- Sits on a fixed axle inside a track wheel, between the inner rings of two 6004 bearings (20 bore, 42 outside, inner ring 27 across its shoulder).
- Axle journal: 19.98 mm.
- The outer rings seat against shoulders in the wheel, nominally 46 mm apart.
- An M8 screw in the axle's end clamps rings and spacer together with about 16 kN.
- The bearings must run free, neither squeezed nor loose.
- The wheel's bore between the bearings is 39 mm and turns round the spacer.
- Damp, muddy surroundings; the bearings are sealed.
- 100 a year.

Length is what matters here. If the spacer is shorter than the distance between the wheel's shoulders, the screw squeezes the balls; if it is longer, it pushes the outer rings off their shoulders. Each one is therefore faced to its wheel, 46 mm nominal.

The outside is 25 mm bright C45 bar left as bought. That stays inside the inner ring's 27 mm shoulder, so the spacer can't rub on the seal or the outer ring. The bore of 20.2 mm slides over the journal.

Clamping at 16 kN makes 94 MPa in the wall. At the end faces, narrowed by 0.5 mm chamfers, it is about 160 MPa, which C45 bears. Zinc plating keeps rust from locking the spacer to the axle.

The model, in OpenSCAD:

```openscad
// Wheel spacer.

$fn = 96;

WHEEL_HUB = 70;
WHEEL_BEARING = ["6004", 20, 42, 12, 27];
WHEEL_SPACER_D = 25;
CHAMFER = 0.5;

// The section of a ring as (radius, z), with its four corners chamfered.
module ring(outer, inner, low, high, c) {
    polygon([
        [inner / 2 + c, low],
        [outer / 2 - c, low],
        [outer / 2, low + c],
        [outer / 2, high - c],
        [outer / 2 - c, high],
        [inner / 2 + c, high],
        [inner / 2, high - c],
        [inner / 2, low + c]
    ]);
}

rotate_extrude()
    ring(
        WHEEL_SPACER_D,
        WHEEL_BEARING[1] + 0.2,
        WHEEL_BEARING[3] - WHEEL_HUB / 2,
        WHEEL_HUB / 2 - WHEEL_BEARING[3],
        CHAMFER
    );
```
